- Needed: the top of a robot's base, which keeps glue drips and fingers away from the electronics below. Origin at the middle of the base's front edge, y back.
- Side rails: inner faces at x ±190, from y 0 to 520. Lips 3.5 wide on them, and three cross members 40 deep at y 20, 210 and 400, lie 3.04 below the rails' tops. The deck ends level with those tops.
- A 96 wide axis bed lies along the middle on top. Its M4 screws pass into the cross members at x ±37, and two 4 mm dowels at x ±37, y 388. Tips of two M3 screws reach down at x ±17, y 14.
- A motor 56.4 square hangs through at y 469; a switch lead drops at y 426.
- 100 N of payload presses through the bed.
- An earth connection at x -40, y 470.
- 500 a year.

A flat sheet is enough, because the bed clamps it onto the cross members and the payload only squeezes it. I laser-cut it from 3.04 mm 5052-H32, which fills the step below the rails' tops. It needs no screws of its own.

It measures 379 x 519, leaving 0.5 mm at every edge. The holes for M4 screws and dowels are all 5.5, so the deck locates nothing and can't fight the dowels that set the bed square. Two more clear the M3 tips.

One opening, 60.4 x 78.4, serves both motor and lead: 2 mm clear at the motor's sides and rear, and 20 mm in front for the lead. The cut edges are broken from both sides, since hands meet them, and the sheet is anodised. That layer insulates, so a 4 mm hole takes a pressed earth stud.

The part in FreeCAD (millimetres):

```python
"""Deck."""

import FreeCAD as App
import Part
from FreeCAD import Vector

DECK_SHEET = 3.04
CLEAR = {3: 3.4, 4: 4.5, 5: 5.5, 6: 6.6}
BASE_W, BASE_L = 440, 520
SIDE_W = 30
CROSS_Y = (20, 210, 400)
DECK_W = BASE_W - 2 * SIDE_W - 1
DECK_EARTH = (-40, 470)
BED_DOWEL_Y = -12
INNER_V, OUTER_V = 17, 37  # rows of screws each side of a rail
MOTOR_W = 56.4
ANCHOR_U = 35
Y_MID = 250
UP = Vector(0, 0, 1)
DOWN = Vector(0, 0, -1)
SIDES = (-1, 1)
LONG_AXIS = dict(idler=-201, motor=219)


def span(a0, a1, b0, b1):
    """A piece of the sheet between two pairs of edges."""
    return Part.makeBox(a1 - a0, b1 - b0, DECK_SHEET, Vector(a0, b0, 0))


def drilled(mouths, way, d, depth):
    """Holes that go in against the way."""
    return [Part.makeCylinder(d / 2, depth, Vector(*p), -way) for p in mouths]


deck = span(-DECK_W / 2, DECK_W / 2, 0.5, BASE_L - 0.5)

# for the Y motor and the switch lead
motor_y = Y_MID + LONG_AXIS["motor"] - 9
motor_w, motor_l = MOTOR_W + 4, MOTOR_W + 22
opening = span(-motor_w / 2, motor_w / 2, motor_y - motor_l / 2, motor_y + motor_l / 2)
opening = opening.makeFillet(2, [e for e in opening.Edges if e.BoundBox.ZLength > DECK_SHEET / 2])

holes = drilled([(s * OUTER_V, y, DECK_SHEET) for y in (*CROSS_Y, CROSS_Y[-1] + BED_DOWEL_Y) for s in SIDES], UP, CLEAR[5], DECK_SHEET)
holes += drilled([(s * INNER_V, Y_MID + LONG_AXIS["idler"] - ANCHOR_U, DECK_SHEET) for s in SIDES], UP, CLEAR[5], DECK_SHEET)  # for the anchor screws' tips
holes += drilled([(*DECK_EARTH, 0)], DOWN, 4, DECK_SHEET)

result = deck.cut([opening] + holes)
Part.show(result)
```
